This cross-member of a stair-climbing wheelchair's chassis takes the push of the actuator that tilts the chair. Heights are from the rails' mid-height.

- It joins two aluminium side rails, 40 mm high, with 420 mm between their inner faces.
- Two 6 mm lugs for the actuator's pin are welded to its rear face, their middles 16 mm each side of the chair's centreline. The pin's axis lies 21 mm behind that face and 3 mm up.
- The actuator pushes forward and up with at most 6,000 N, at 18 to 28 degrees above level.
- The folded footrest's arms lie on its top, at 20 mm up.
- A thin guard sheet, cut to suit, is welded to its front face 16 mm down.
- Used outdoors; 500 a year.

The push is mostly level, so the section should be deepest fore and aft. I use 6061-T6 box section, 60 mm fore and aft, 40 high and 2.5 in the wall, sawn square to 420 mm and welded between the rails. The 40 mm matches the rails and puts the top where the footrest needs it.

At 28 degrees, with the ends taken as free, the level part gives 514 N m over 7.5 cm³, or 69 MPa, and the upward part 273 N m over 6.0 cm³, or 46 MPa. The corners are rounded, so the two add up to only 109 MPa there, about what 6061 keeps beside a weld. The welded ends relieve the middle, and 6,000 N is the actuator's limit, not its daily load.

The pin stands off the face, so the push also twists the member; a closed section takes that with little stress. There are no holes, because everything here is welded on.

The part in build123d (millimetres):

```python
"""Thrust member."""

from build123d import *

RAIL_H = 40
RAIL_W = 30
RAIL_Y = 225
RAIL_IN = RAIL_Y - RAIL_W / 2
THRUST_W = 60
THRUST_WALL = 2.5
TIE_R = 4


def box_section(width, height, wall, radius):
    with BuildSketch(mode=Mode.PRIVATE) as profile:
        RectangleRounded(width, height, radius)
        RectangleRounded(width - 2 * wall, height - 2 * wall, max(radius - wall, 0.5), mode=Mode.SUBTRACT)
    return profile.sketch


width = THRUST_W
height = RAIL_H
wall = THRUST_WALL
radius = TIE_R
length = 2 * RAIL_IN

with BuildPart() as tube:
    extrude(box_section(width, height, wall, radius), length / 2, both=True)

result = tube.part
```
